- Locks a toy robot's tray to its hand. A child of five pushes it in and pulls it out by hand, many times.
- Datum: the hand's outer face; depths go inward.
- Hand: square opening, 12.9 mm at the face, narrowing to 12.7 mm at 9.9 mm depth.
- Tray bracket: square hole of 11.2 mm, from 10.1 to 13.6 mm depth, in line with the opening. Free space behind it.
- The tray's weight rests on the hand. The plug keeps the tray from tipping: 3.3 N at the front edge, 77 mm ahead, shared by two plugs, is 127 N mm on each.
- Should come out at roughly 15 N.
- Two per robot, 200,000 a year.

Tipping is a twist about the plug's own axis, so the plug is square in both holes: a 12.5 mm spigot in the hand, and two arms that together measure 11 by 11 mm in the bracket.

Each arm ends in a barb that stands 0.5 mm beyond the hole's edge. The arms are 1.2 mm thick and free over about 12 mm, so snapping in strains them by 1.5 × 1.2 × 0.5 / 12² ≈ 0.6%. Acetal takes that again and again, and slides well. The barbs' rear faces slope, so a pull of about 15 N frees them, and 0.15 mm of play lets them snap fully home.

A flange, 14.4 by 11 mm, stops the plug at the hand. Outside it, a thin web with three ribs makes a grip that stands 9.5 mm out.

The mould parts along the middle plane. Arms, barbs and grip all open from there without slides.

The model, in FreeCAD:

```python
"""Tray plug. X = 0 is the hand's outer face. Two arms snap behind the tray's bracket; their ramps let go at about 15 N."""

import math
import FreeCAD as App
import Part
from FreeCAD import Vector


def rect(x0, x1, y0, y1, r=0.4):
    return [(x0, y0, r), (x1, y0, r), (x1, y1, r), (x0, y1, r)]


RIB_DRAFT = 0.6
HAND_OUT = 48.2
HAND_OPENING = 12.6
BRACKET_IN = 34.6
BRACKET_HOLE = 11.2
PLUG_GRIP = 9.5
PLUG_BARB = 0.5


def bends(outline):
    """For each corner: the directions in and out, and the angle that it turns by."""
    ways = [Vector(b[0] - a[0], b[1] - a[1], 0).normalize() for a, b in zip(outline, outline[1:] + outline[:1])]
    return [(a, b, math.atan2(a.cross(b).z, a.dot(b))) for a, b in zip(ways[-1:] + ways, ways)]


def fitted(outline):
    """The outline with radii that its sides have room for."""
    need = [p[2] * math.tan(abs(turn) / 2) for p, (_, _, turn) in zip(outline, bends(outline))]
    share = [min(1, (math.dist(outline[k - 1][:2], p[:2]) - 0.1) / (need[k - 1] + need[k])) for k, p in enumerate(outline)]
    return [(p[0], p[1], p[2] * min(a, b)) for p, a, b in zip(outline, share, share[1:] + share[:1])]


def inset(outline, by):
    """The outline moved inward by one size."""
    outline = fitted(outline)
    hand, out = math.copysign(1, sum(turn for _, _, turn in bends(outline))), []
    for p, (a, b, turn) in zip(outline, bends(outline)):
        move = Vector(0, 0, hand).cross((a + b).normalize()) * (by / math.cos(turn / 2))
        out.append((p[0] + move.x, p[1] + move.y, max(p[2] - by * math.copysign(1, turn * hand), min(p[2], 0.3))))
    return out


def contour(outline, z):
    """The outline as lines and arcs at the height z."""
    outline, arcs = fitted(outline), []
    for p, (a, b, turn) in zip(outline, bends(outline)):
        corner, leg = Vector(p[0], p[1], z), p[2] * math.tan(abs(turn) / 2)
        middle = corner + (b - a).normalize() * (p[2] * (1 / math.cos(turn / 2) - 1))
        arcs.append((corner - a * leg, middle, corner + b * leg))
    edges = []
    for arc, after in zip(arcs, arcs[1:] + arcs[:1]):
        edges.append(Part.Arc(*arc).toShape())
        edges.append(Part.LineSegment(arc[2], after[0]).toShape())
    return Part.Wire(edges)


def pad(outline, z0, z1, draft=RIB_DRAFT):
    """A drafted extrusion from z0 to z1."""
    slope = math.tan(math.radians(draft))
    wires = [contour(inset(outline, abs(z - z0) * slope), z) for z in (z0, z1)]
    return Part.makeLoft(wires, True, True)


def prism(outline, z0, z1):
    return Part.Face(contour(outline, z0)).extrude(Vector(0, 0, z1 - z0))


def join(part, *features):
    features = list(features)
    if part is None:
        part = features.pop(0)
    return part.multiFuse(features)


spigot, half, catch = HAND_OPENING / 2 - 0.05, BRACKET_HOLE / 2 - 0.1, BRACKET_IN - HAND_OUT - 0.15
arm = [(1, half - 1.2, 0.1), (1, half, 0.1), (catch, half, 0.05), (catch - 0.45, half + 0.1 + PLUG_BARB, 0.1), (catch - 0.9, half + 0.1 + PLUG_BARB, 0.2), (catch - 2.8, half - 0.3, 0.2), (catch - 2.8, half - 1.2, 0.2)]
side = prism([(-20, -half, 0.4), (PLUG_GRIP, -half + 0.4, 3.6), (PLUG_GRIP, half - 0.4, 3.6), (-20, half, 0.4)], -10, 10)
side = side.rotated(Vector(0, 0, 0), Vector(1, 0, 0), 90)

plug = None
for z in (half, -half):
    arms = [pad([(x, s * y, r) for x, y, r in arm], 0, z) for s in (1, -1)]
    plug = join(plug, *arms, pad(rect(0, 1.4, -7.2, 7.2), 0, z), pad(rect(catch + 0.5, 0.5, -0.7, 0.7), 0, z))
    plug = join(plug, *[pad(rect(0.5, PLUG_GRIP + 1, y - 0.7, y + 0.7), 0, z).common(side) for y in (-6.2, 0, 6.2)])
    plug = join(plug, pad(rect(-1.8, 0.5, -spigot, spigot), 0, math.copysign(spigot, z)))
plug = join(plug, prism(rect(1, PLUG_GRIP - 1, -6.2, 6.2), -0.6, 0.6))

result = plug
Part.show(result)
```
